In a robot arm's joint, this ring holds the output bearing and the gear in line and fastens both to the arm. Eight are needed a year.

Datum: the joint's axis, with z = 0 at the bearing's rear face.

1. Bearing: outer ring 85 mm across, in front of z = 0.
2. Gear: fixed ring 85 mm across, its front face at z = -10.
3. Six M4 screws on a 75 mm circle pass through bearing, this part and gear. All screws here are socket screws of class 12.9.
4. A thin gear cup, 62.8 mm across, turns inside.
5. The arm's seat is a flat face at z = -12 round an 85.1 mm bore. It has six M4 threads on a 93 mm circle, at the same angles as the other screws.
6. A cover leaves 105 mm across.
7. Torque: 87 N m in work, 130 N m in a sudden stop.
8. Dry, indoors.

Everything here is concentric, so the part is turned from 6061-T6 tube, drilled and anodised.

Each end has a recess 85.05 mm across and 2 mm deep. One takes the bearing and the other the gear, which lines them up within the 0.05 mm play. The 10 mm between the recesses is the given gap. There the bore is 66 mm, 1.6 mm clear of the turning cup all round.

The heads of the outer M4 screws are 7 mm across, so on the 93 mm circle they reach from radius 43 to 50 mm. That clears the bearing by 0.5 mm and sets the outside at 101 mm, inside the cover.

A 130 N m stop puts 2.8 kN on that circle (130 / 0.0465) and 3.5 kN on the inner one (130 / 0.0375). Six screws at 6 kN and a friction of 0.15 hold 5.4 kN, so neither joint slips or needs dowels.

CAD program (CadQuery, mm):

```python
"""Large mount flange. Here z = 0 is the joint's output face: the brief's datum, the bearing's rear face, lies at z = -28."""

import cadquery as cq

d, gear_d, flange_d, count = 85, 85, 101, 6
stack_circle, mount_circle = 75, 93
cup = 63
bearing, gear = 28, 38
PILOT = 2
FIT = 0.05
LEAD_IN = 0.5
M4_CLEARANCE = 4.5

# Disc with a pilot recess in each face
flange = (
    cq.Workplane("XY", origin=(0, 0, -gear - PILOT))
    .circle(flange_d / 2)
    .extrude(gear - bearing + 2 * PILOT)
    .faces("<Z or >Z").edges().chamfer(LEAD_IN)
    .faces(">Z").workplane().hole(d + FIT, PILOT)
    .faces("<Z").workplane().hole(gear_d + FIT, PILOT)
    .faces("<Z or >Z").edges(cq.selectors.RadiusNthSelector(0)).chamfer(0.3)
    .faces(">Z").workplane().hole(cup + 3)
)

# Clearance holes for screws
for circle in (stack_circle, mount_circle):
    flange = (
        flange.faces(">Z").workplane(origin=(0, 0, 0))
        .polarArray(circle / 2, 0, 360, count)
        .hole(M4_CLEARANCE)
    )

result = flange
```
